A 1.25 kg battery pack lies in a moulded well inside a pool robot and mustn't rattle when the robot is set down hard.
- The pack measures 165 × 76 × 46 mm, with its upright corners rounded to 6 mm.
- One pad is wanted for each of the four sides, centred 17 mm above the pack's bottom. The mean gap to the wall there is 2.0 to 2.3 mm.
- Two more go on top, centred 70 mm either side of the pack's middle, under a steel plate 2.2 mm above the pack. A 22 mm hole for the leads lies 44 mm from the middle.
- The end walls of the well are 33 mm high.
- All six should be the same piece, and stay on the pack while it is lowered in.
- The space is dry. 240,000 a year.

The gaps are all close to 2.2 mm, so one thickness can serve everywhere. I take 3 mm foam: it is squeezed by a quarter to a third, which holds the pack and still takes up the scatter of pack and well.

The length comes from the narrowest face. The pack's ends are 76 mm wide, less two 6 mm corners, so 64 mm is flat; a 60 mm pad lies fully on it. At 18 mm wide, a pad on the end reaches 26 mm above the pack's bottom and stays below the top of the 33 mm wall. On top, its inner edge lies 61 mm from the middle, clear of the lead hole, which ends at 55 mm.

It is a plain rectangle of self-adhesive foam, cut on a steel-rule die. The adhesive keeps it on the pack during assembly.

The part in OpenSCAD (millimetres):

```openscad
// Battery pad. Squeezed by a quarter: two under the clamp, and one on each side of the pack, which takes up its scatter in the well.

$fn = 96;

PAD = [60, 18, 3];
corner = 0.5;

// A die-cut rectangle.
module sheet(length, width, thickness) {
    linear_extrude(thickness)
        offset(r = corner)
            square([length - 2 * corner, width - 2 * corner], center = true);
}

sheet(PAD[0], PAD[1], PAD[2]);
```
